In a rope climber, a sprung lever presses a roller on the rope. This block carries the lever's pivot and backs up its spring. Fifty are needed a year, for wet outdoor use.

Datum: the deck's top face, the deck's rear edge (x = 0), and the upright plane through the pivot.
- The deck has clearance holes for M5 from below at x 38 and 66, in the pivot plane.
- Pivot: an upright shoulder screw, 10 mm shoulder, M8 thread, at x 76. The lever's shim rests 40.9 up.
- Spring: 13 mm outside, level, at x 16 and 48.9 up. It comes from the inner side and ends 4 mm beyond the pivot plane, pushing outward with 140 N.
- The pivot takes about 280 N along x.
- A side plate stands 10 mm outward of the pivot plane.
- The lever swings above the pivot seat from x 27 forward.

Two heights are asked for: a low seat for the lever and a taller back for the spring. An L-shaped outline gives both in one piece, so I laser-cut it from 15 mm 6061-T6 plate. That leaves 2.5 mm to the side plate.

The foot runs from x 5 to 85. The pivot's 280 N acts about 49 mm up and tips the block with 14 N m. The M5 screws at x 38 and 66 hold that with less than 200 N each. The spring also tips the block outward, over a foot only 15 mm wide, which adds over 400 N each. Their threads are 14 mm deep; the pivot's M8 has 15 mm.

The tower is 22 mm wide and 59 mm high. A 13.5 mm pocket, sunk 11.5 mm from the inner face, takes the spring's end and keeps it from wandering. It leaves 3.5 mm of floor and 4.25 mm at each side, plenty for 140 N. The laser leaves edges of this thickness rough and a little out of square; 0.2 mm across the 15 mm foot would lean the pivot by 0.8 degrees. So the foot and the pivot seat are cut 1 mm proud and milled to size, square to the plate's faces, before the pocket and the threads are machined.

The model, in CadQuery:

```python
"""Near pinch block.

x counts from the deck's rear edge; y = 0 is the pivot plane, with the inner side at +y.
The deck's top face lies at z = 212, so the brief's heights start there.
"""

import cadquery as cq

PITCH = {3: 0.5, 4: 0.7, 5: 0.8, 6: 1, 8: 1.25}
TAP_DEPTH = {3: 8, 4: 11, 5: 14, 6: 16, 8: 15}
DECK_T = 10
LOWER_Z = 202
UPPER_Z = 346
GROOVES = 3
GROOVE_PITCH = 7.5
SHEAVE_MID = (LOWER_Z + DECK_T + UPPER_Z + GROOVE_PITCH / 2) / 2
GROOVE_Z = [GROOVE_PITCH * (k - (GROOVES - 1) / 2) for k in range(GROOVES)]
LOW_GROOVE = SHEAVE_MID + GROOVE_Z[0]
PULLEY_ROOM = 10
PINCH_PIVOT = (76, 145)
PINCH_T = 15
SHIM = 0.5
PINCH_Z = LOW_GROOVE - (PULLEY_ROOM + PINCH_T) / 2
PINCH_SEAT = PINCH_Z - PINCH_T / 2 - SHIM
PINCH_SPRING_AT, PINCH_SPRING = (-60, -29), {"wire": 2, "outer": 13, "active_coils": 9, "free_length": 45, "fitted_length": 33}
PINCH_SCREW_X = (38, 66)
PINCH_BLOCK_X, PINCH_BLOCK_TOP = (5, 27, 85), 271
UP = (0, 0, 1)
DOWN = (0, 0, -1)


def drill(body, points, origin, face, d, depth):
    """Holes from points on a face that looks along face."""
    plane = cq.Plane(origin=origin, xDir=(1, 0, 0), normal=face)
    return body.copyWorkplane(cq.Workplane(plane)).pushPoints(points).hole(d, depth)


def tap(body, points, origin, face, d):
    """Blind threads, drilled three pitches deeper."""
    depth = TAP_DEPTH[d]
    body = drill(body, points, origin, face, d, depth)
    return drill(body, points, origin, face, round(d - PITCH[d], 1), depth + 3 * PITCH[d])


side = -1

(x0, x1, x2), z0 = PINCH_BLOCK_X, LOWER_Z + DECK_T
pocket = PINCH_SPRING_AT[1] + PINCH_SPRING["fitted_length"] + PINCH_T / 2
bar = (
    cq.Workplane("XZ")
    .polyline([(x0, z0), (x2, z0), (x2, PINCH_SEAT), (x1, PINCH_SEAT), (x1, PINCH_BLOCK_TOP), (x0, PINCH_BLOCK_TOP)])
    .close()
    .extrude(PINCH_T / 2, both=True)
    .edges("|Y")
    .fillet(1)
)
bar = drill(
    bar,
    [(0, 0)],
    (PINCH_PIVOT[0] + PINCH_SPRING_AT[0], -side * PINCH_T / 2, PINCH_Z),
    (0, -side, 0),
    PINCH_SPRING["outer"] + 0.5,
    pocket,
)
bar = tap(bar, [(PINCH_PIVOT[0], 0)], (0, 0, PINCH_SEAT), UP, 8)
bar = tap(bar, [(x, 0) for x in PINCH_SCREW_X], (0, 0, z0), DOWN, 5)

result = bar
```
